We need a renewable lining for a plain bearing that stands in flowing sand, in the middle of a screw conveyor. One piece lies in the upper half of the housing and one in the lower, and both must change with the shaft in place. Positions are from the shaft's axis and the housing's mid-length.

- Journal: 39.9 mm, hardened, turning either way at 60 rpm.
- Housing: bored 52 mm, 40 mm long, split level with the axis. Its end faces are flat out to 39 mm radius.
- Grease: pumped in weekly through a 5.5 mm hole at top centre.
- Pin: 5 mm, standing 2.5 mm into the bore at bottom centre, to stop the lining from turning.
- Screw pipes: they turn with the shaft, 35 mm away at each end.

The load is 2.4 kN at rated torque and 2.2 times that, 5.3 kN, at a full-torque start. A caught lump may bring 6 kN, still to be tested. Sand arrives at up to 60 °C and can enter from both ends. Yearly need: 240.

Sand will get in, so hardness matters more than a close fit. The shell is ductile iron, induction hardened in the bore, and runs 0.3 mm loose so that grease can flush the grains out. Pressure is low: 6 kN / (39.9 x 48 mm) = 3.1 N/mm².

Each shell starts as a turned ring and is milled down to its axis. A saw cut would take material from both halves, so one ring gives one shell. Two are then ground together to a true round.

One shape serves top and bottom. The 5.5 mm hole in its crown lets grease in above and takes the pin below. A groove 4 mm wide and 0.9 mm deep leads the grease round the journal.

Flanges 40.4 mm apart hold the shell endwise on the 40 mm housing. The wall is 5.9 mm, and the pin's tip lies 3.4 mm under the new bore, which sets the limit of wear. Only the outer edges are chamfered; a chamfer at the bore's mouth would lead grit in.

CAD program (build123d, mm):

```python
"""Hanger shell. Half of a ring. The hole in its crown passes grease in the upper shell and takes the dowel in the lower."""

from math import cos, radians, sin
from build123d import *

SHAFT_D = 40
SPIGOT_D = SHAFT_D - 0.1  # slides in the pipe bushes and runs in the hanger
SHELL_BORE, SHELL_D, SHELL_FLANGE_D, SHELL_L = SPIGOT_D + 0.3, 52, 62, 52  # hard iron runs loose, and grease flushes it
SHELL_CHAMFER = 1  # outside only: the bore's mouth stays square, and leads no grit in
GREASE_GROOVE_D, GREASE_GROOVE_W, GREASE_HOLE_D = 42, 4, 5.5
HANGER_L = 40
SHELL_SEAT_L = HANGER_L + 0.4


def half_section(*corners):
    """The (radius, height) outline of a round piece, to revolve about Z."""
    with BuildSketch(Plane.XZ) as section:
        with BuildLine():
            Polyline(*corners, close=True)
        make_face()
    return section.sketch


def stepped_section(start, *steps):
    """The half section of a solid shaft from start, by (diameter, end) steps."""
    corners, z = [(0, start)], start
    for d, end in steps:
        corners += [(d / 2, z), (d / 2, end)]
        z = end
    return half_section(*corners, (0, z))


def radial(radius, height, angle=90):
    """A place on a round piece, with Z pointing outward."""
    out = Vector(cos(radians(angle)), sin(radians(angle)), 0)
    return Location(Plane(out * radius + Vector(0, 0, height), x_dir=(0, 0, 1), z_dir=out))


end, neck = SHELL_L / 2, SHELL_SEAT_L / 2
section = stepped_section(-end, (SHELL_FLANGE_D, -neck), (SHELL_D, neck), (SHELL_FLANGE_D, end))
with BuildPart() as shell:
    revolve(section, Axis.Z)
    rims = shell.edges().filter_by(GeomType.CIRCLE).group_by(Axis.Z)
    chamfer(rims[0] + rims[-1], SHELL_CHAMFER)
    Hole(SHELL_BORE / 2)
    Cylinder(GREASE_GROOVE_D / 2, GREASE_GROOVE_W, mode=Mode.SUBTRACT)
    with Locations(radial(SHELL_D / 2, 0)):
        Hole(GREASE_HOLE_D / 2)
    split(bisect_by=Plane.ZX)

result = shell.part
```
